- One of two blades on a cargo drone's rotor that turns clockwise, seen from above.
- Datum: the blade's pivot pin, upright, 8 mm in diameter and 39 mm from the rotor's axis.
- The root turns between two washers whose faces are 12 mm apart.
- A post on the hub stands 12 mm from the pin's axis, on the rotor's side.
- The next rotor's axis is 800 mm away, with an equal disc.
- The two blades together lift 72 N at 2,900 rpm, for about 2.5 N m, and 133 N at 4,000 rpm for seconds.
- The blade swings on its pin to fold, and must not wear loose.
- Outdoors, -10 to 40 °C.
- 1,200 a year of this hand.

A twisted blade, alike every time and needed 1,200 times a year, pays for an injection mould. PA6-GF30 gives stiffness with a thin edge.

The tip is 342 mm from the pin, so the disc is 762 mm and clears its neighbour by 38 mm. The chord is widest, 55 mm, at 80 mm from the pin and narrows to 13 mm. Pitch falls from 21° to 7°, since the tip moves faster.

The eye has a radius of 11.75 mm and just passes the post. A bronze bush, 12 mm outside, is moulded in so that the pin doesn't wear the nylon. A waist keeps it from sliding out, and a knurl, which isn't drawn, from turning in the nylon.

At 4,000 rpm the blade pulls 0.064 kg x 0.15 m x (419 rad/s)² = 1.7 kN. Beside the bush that is 1,700 / (11.5 x 12) = 12 MPa on average, and about three times that, 37 MPa, at the bush's edge. Bending from lift comes on top, so a spin test must settle the root.

Three slots from below, 2.2 mm wide, keep the thick root's walls even as it cools. Their ribs run along the pull.

CAD program (build123d, mm):

```python
"""Right blade."""

import math
from build123d import *

PROP_R = 381
BLADE_PIVOT = 39            # rotor axis to each blade's pin
ROOT_T = 12
EYE_R = 11.75
ROOT_L = 17
ROOT_ROUND = 1.5
ROOT_DRAFT = 1
EYE_BUSH, BUSH_WAIST, BUSH_WAIST_H, ROOT_SKIN = 12, 11.2, 1.5, 3.6
ROOT_SLOTS, ROOT_SLOT_W = [(8.5, 0, 40), (5.5, 6.6, 40), (5.5, -6.6, 32)], 2.2    # from, across, to
BLADE_L = PROP_R - BLADE_PIVOT
CONING = 1
BLADE_ROWS = [(3, 10, -10, 0, 10, 5.5), (16, 12.2, -13, 3, 9.2, 4), (26, 15, -18.5, 11, 7.4, 2), (39, 18.5, -25, 19, 5.6, 1.1), (56, 20.5, -29, 21, 4.7, 0.9),
              (80, 22, -30, 19.5, 4.3, 0.9), (112, 22.5, -28.5, 16.5, 4.2, 0.9), (150, 22, -25, 13.5, 4, 0.9), (192, 21, -20.5, 11, 3.6, 0.9), (234, 19, -16, 9.5, 3.2, 0.9),
              (272, 17, -12.5, 8.5, 2.8, 0.9), (302, 14.5, -10, 8, 2.4, 0.9), (325, 11.5, -7.5, 7.3, 2.1, 0.9), (BLADE_L, 8, -5, 7, 1.8, 0.9)]
CAMBER, GATE_FLAT = 0.06, 0.25


def sin(degrees):
    return math.sin(math.radians(degrees))


def tan(degrees):
    return math.tan(math.radians(degrees))


def outline(corners):
    """A face through corners (x, y) or (x, y, radius)."""
    spots, runs, edges = [Vector(*c[:2]) for c in corners], [], []
    for k, (corner, here) in enumerate(zip(corners, spots)):
        back, on = (spots[k - 1] - here).normalized(), (spots[(k + 1) % len(spots)] - here).normalized()
        radius, half = (corner[2] if len(corner) > 2 else 0), back.get_angle(on) / 2
        reach = radius / tan(half)
        runs.append((here + back * reach, here + (back + on).normalized() * (radius / sin(half) - radius) if radius else None, here + on * reach))
    for (start, middle, end), following in zip(runs, runs[1:] + runs[:1]):
        if middle is not None:
            edges.append(Edge.make_three_point_arc(start, middle, end))
        if (following[0] - end).length > 1e-4:
            edges.append(Edge.make_line(end, following[0]))
    face = Face(Wire(edges))
    return face if face.normal_at().Z > 0 else -face


def both_y(corners):
    """Corners on the +y side, and their mirror image."""
    return corners + [(c[0], -c[1], *c[2:]) for c in corners[::-1] if c[1]]


def lathe(corners, arc=360, start=0, mode=Mode.ADD):
    """Revolves corners (r, z) about Z."""
    revolve(Rot(0, 0, start) * (Plane.XZ * outline(corners)), Axis.Z, arc, mode=mode)


def blade_line(row, hand, side):
    """Points from the leading to the trailing edge: on the back (side = 1), the face (-1) or the mean line (0)."""
    x, front, rear, pitch, thick, edge = row
    camber, points = CAMBER * (front - rear) * min((x - BLADE_ROWS[0][0]) / 40, 1), []
    for f in (0, 0.04, 0.13, 0.3, 0.5, 0.75, 1):
        y = front + (rear - front) * f
        half = edge / 2 + (thick - edge) / 2 * 2.6 * math.sqrt(f) * (1 - f)
        points.append(Vector(x, hand * y, (x - BLADE_ROWS[0][0]) * tan(CONING) + y * tan(pitch) + camber * 4 * f * (1 - f) + side * half))
    return points


def blade_curve(points):
    return Edge.make_spline(points, parameters=[0, 0.06, 0.16, 0.32, 0.52, 0.76, 1])


def blade_loft(rows, hand, lower=0, deeper=0):
    """Through the sections of those rows; the back may be lowered, and the face by more."""
    sections = []
    for row in rows:
        back, face = ([p - Vector(0, 0, by) for p in blade_line(row, hand, side)] for side, by in ((1, lower), (-1, deeper)))
        sections.append(Wire([blade_curve(back), Edge.make_line(back[-1], face[-1]), blade_curve(face), Edge.make_line(face[0], back[0])]))
    return Solid.make_loft(sections)


def root_cores(hand):
    """Slots from below that follow the blade's back. They keep the root's walls even, and leave its ribs in line with the pull."""
    with BuildPart() as cores:
        with BuildSketch(Plane.XY.offset(-ROOT_T / 2 - 1)):
            for start, y, end in ROOT_SLOTS:
                with Locations(((start + end) / 2, hand * y)):
                    SlotOverall(end - start, ROOT_SLOT_W)
        extrude(amount=ROOT_T, taper=ROOT_DRAFT)
        add(blade_loft(BLADE_ROWS[:5], hand, ROOT_SKIN, ROOT_T), mode=Mode.INTERSECT)
    return cores.part


def bush_outside():
    """Corners (r, z) of the root's bush, whose waist keys it in the moulding."""
    return both_y([(EYE_BUSH / 2, -ROOT_T / 2), (EYE_BUSH / 2, -BUSH_WAIST_H / 2), (BUSH_WAIST / 2, -BUSH_WAIST_H / 2)])


hand = -1

with BuildPart() as piece:
    extrude(outline(both_y([(-EYE_R, EYE_R, EYE_R), (ROOT_L, EYE_R, 9)])), amount=ROOT_T / 2, taper=ROOT_DRAFT)
    fillet(piece.faces().filter_by(Plane.XY).sort_by(SortBy.AREA)[0].edges(), ROOT_ROUND)
    mirror(about=Plane.XY)
    split(bisect_by=Plane.YZ.offset(GATE_FLAT - EYE_R))
    add(blade_loft(BLADE_ROWS, hand))
    add(root_cores(hand), mode=Mode.SUBTRACT)
    lathe([(0, -ROOT_T / 2), *bush_outside(), (0, ROOT_T / 2)], mode=Mode.SUBTRACT)

result = piece.part
```
